- Closes the end of a motor's cover tube and holds the socket for its lead.
- Tube: 30 mm outside, 27 inside. Its end face is the datum. A countersunk M2 screw comes through its wall 3.5 mm below.
- Socket: M9 x 0.6 with flats 8.2 apart, pushed in from behind and held by a nut on each side. The inner nut is 11 mm across flats. The socket must not turn.
- Its eight wires are soldered on before the cap goes on, and must not be twisted.
- Plugging and unplugging: about 20 N either way.
- Seen by the user, and wiped with alcohol.
- Three on each instrument, 600 a year.

A screwed cap would wind up the soldered wires, so this one is pushed in straight and held by the M2 screw from the side.

It is turned from 6061 bar and anodised black. A flange as wide as the tube, 30 mm and 2.5 thick, rests on its end and takes the push of plugging in. The spigot below is 26.8 mm and 7 long, so it slides into the 27 mm bore without tipping. Its wall is 3.9 mm, all of it thread for the M2 screw. Pulling with 20 N loads that screw's core with about 11 MPa.

The spigot is bored to 19 mm, which clears the corners of the inner nut and leaves way for the wires. The socket's hole is 9.2 mm with flats 8.3 apart. The flats are milled, and they hold the socket while its nuts are tightened.

CAD program (OpenSCAD, mm):

```openscad
// Drive cap. Origin on the tube's end. It is pushed in straight, so that the socket's wires aren't twisted.

$fn = 96;

DRIVE_D = 30;
TUBE_BORE = 27;
TUBE_SPIGOT = 7;
CAP_T = 2.5;
CAP_BORE = 19;
CAP_SCREW_DROP = 3.5;
SOCKET_FLATS = 8.2;
SOCKET_HOLE = 9.2;

eps = 0.01;

// Revolves a half section of [diameter, z] points about Z.
module spin(points) {
    rotate_extrude()
        polygon([for (p = points) [p[0] / 2, p[1]]]);
}

// The 0B panel cut-out, whose flats keep a socket from turning
module socket_cutout() {
    intersection() {
        circle(d = SOCKET_HOLE);
        square([2 * SOCKET_HOLE, SOCKET_FLATS + 0.1], center = true);
    }
}

spigot = TUBE_BORE - 0.2;

difference() {
    spin([
        [CAP_BORE, -TUBE_SPIGOT], [spigot - 1, -TUBE_SPIGOT], [spigot, 0.5 - TUBE_SPIGOT], [spigot, 0],
        [DRIVE_D, 0], [DRIVE_D, CAP_T - 0.5], [DRIVE_D - 1, CAP_T], [0, CAP_T], [0, 0], [CAP_BORE, 0]
    ]);

    translate([0, 0, -eps])
        linear_extrude(CAP_T + 2 * eps)
            socket_cutout();

    translate([0, TUBE_BORE / 2, -CAP_SCREW_DROP])
        rotate([90, 0, 0])
            cylinder(d = 2, h = 6);
}
```
